- Eight thousand a year: the two sides of a frame that carries a mower's detachable deck.
- Positions are x/z from the frame's pivot axis, x ahead and z up.
- Welded in: a 34 mm pivot boss at 0/0, and 20 mm cross bars at 30/120 and 50/25.
- Load: up to 1 kN along the machine at the upper bar, for each cheek.
- A latch 4 mm thick, at x 52 to 56, hooks in from outside. Its nose spans z 140 to 150 and keeps the deck from rising off the bars, with 1 mm of play.
- Room: the deck's coupling has a wall at x 76 and a 40 mm roller at 54/−33, along the frame's full width. With the latch open, the deck is lifted 14 mm to come off the bars, and both rise with it.
- Outdoors, dirty.

Three welded joints must keep their places, and one flat plate does that: 6 mm S235, laser-cut, with 0.2 mm of play in each round hole for assembly in the jig.

The worst section lies at the lower bar, whose hole leaves 63 mm of plate behind it. 1,000 N × 95 mm on 3,970 mm³ is 24 MPa. Strength would allow thinner plate, but at 6 mm the latch's nose has a full edge to hook under.

The latch enters a 12 × 14 mm window. Its upper edge is at z 151, 1 mm above the nose, so the deck can rise no further than that.

In front the plate stops at x 68, 8 mm short of the coupling's wall. Its lower edge steps up from −26 at the pivot to +8 ahead of it. The roller's top is at −13, so that leaves 21 mm above it, and 7 mm while the deck is lifted off the bars. With the deck hung on, the nearest point is the rounded corner under the pivot, 12.5 mm from the roller.

The model, in CadQuery:

```python
"""Frame cheek, drawn flat: X and Y are the brief's x and z, but with the pivot axis at 440/85."""

import cadquery as cq

PIVOT = (440, 85)
BARS = ((470, 205), (490, 110))
BAR_D = 20
FRAME_T = 6
LATCH_X = 496
LATCH_T = 4
LATCH_NOSE_Z = 235


def outline(points, thickness):
    """A plate on XY through (x, y, corner radius)."""
    plate = cq.Workplane("XY").polyline([p[:2] for p in points]).close().extrude(thickness)
    for x, y, radius in points:
        corner = cq.selectors.NearestToPointSelector((x, y, thickness / 2))
        plate = plate.edges(corner).fillet(radius)
    return plate


PIVOT_BOSS_D = 34


def make_frame_cheek():
    cheek = outline(
        [
            (PIVOT[0] - 26, PIVOT[1] + 14, 20),
            (PIVOT[0] - 26, PIVOT[1] - 26, 24),
            (PIVOT[0] + 24, PIVOT[1] - 26, 16),
            (472, 93, 8),
            (508, 93, 12),
            (508, 252, 6),
            (470, 252, 14),
            (448, 215, 20),
        ],
        FRAME_T,
    )
    pivot_hole = cq.Workplane("XY").pushPoints([PIVOT]).circle(PIVOT_BOSS_D / 2 + 0.1).extrude(FRAME_T)
    bar_holes = cq.Workplane("XY").pushPoints(BARS).circle(BAR_D / 2 + 0.1).extrude(FRAME_T)
    # the latch's window, 1 clear above its nose
    window = (
        cq.Workplane("XY")
        .box(12, 14, FRAME_T, centered=(True, True, False))
        .edges("|Z")
        .fillet(2)
        .translate((LATCH_X - LATCH_T / 2, LATCH_NOSE_Z - 6, 0))
    )
    return cheek.cut(pivot_hole).cut(bar_holes).cut(window)


result = make_frame_cheek()
```
